- Stiffens the head plate of a grab beneath the two lugs that carry the whole lift.
- Datum: the plate's centre and underside.
- Plate: 30 mm thick, 810 mm across.
- Lugs on top: each 50 mm thick, from 80 to 130 mm either side of centre, with feet 220 mm wide. Each pulls up with 61 kN in a usual lift, and with 123 kN if a rope on each side goes slack.
- A round neck of 730 mm inside diameter holds the plate down near its rim; the rib may be joined to it.
- The motor's top is 174 mm below the plate, and its cooling air must get past.
- One per grab, 60 a year.

Between the lugs and the neck the plate bends like a beam: 61 kN × 260 mm = 15.9 kN m. A strip as wide as a lug's foot, 220 × 30 mm, would see 480 MPa on its own. With a rib 25 mm thick and 90 mm deep under it, the greatest stress falls to about 177 MPa, before counting the rest of the plate. With a rope slack on each side it doubles, and this strip alone would just pass its yield of 345 MPa; the rest of the plate has to help, which a load test must show.

The rib crosses the full diameter, so it takes the pull from both lugs straight to the neck. It is 90 mm deep from lug to lug, where the bending is greatest, and tapers to 60 mm at its ends, where there is little. It leaves 84 mm above the motor for air.

One laser-cut piece of S355 plate does it, with straight edges and no machining. Its length leaves a small fitting gap inside the neck.

The model, in FreeCAD:

```python
"""Head rib."""

from math import sqrt
import FreeCAD as App
import Part
from FreeCAD import Vector

GAP = 0.1
COLUMN_R = 385
NECK_T = 20
HEAD_RIB_T, HEAD_RIB_H, HEAD_RIB_END = 25, 90, 60  # under both lugs
HEAD_LUG_X = 80
HEAD_LUG_T = 50

half, lug = sqrt((COLUMN_R - NECK_T - GAP) ** 2 - (HEAD_RIB_T / 2) ** 2), HEAD_LUG_X + HEAD_LUG_T
edge = [(half, 0), (half, -HEAD_RIB_END), (lug, -HEAD_RIB_H)]
outline = [(-x, z) for x, z in edge] + edge[::-1]
points = [Vector(x, -HEAD_RIB_T / 2, z) for x, z in outline]
rib = Part.Face(Part.makePolygon(points + points[:1])).extrude(Vector(0, HEAD_RIB_T, 0))

result = rib
Part.show(result)
```
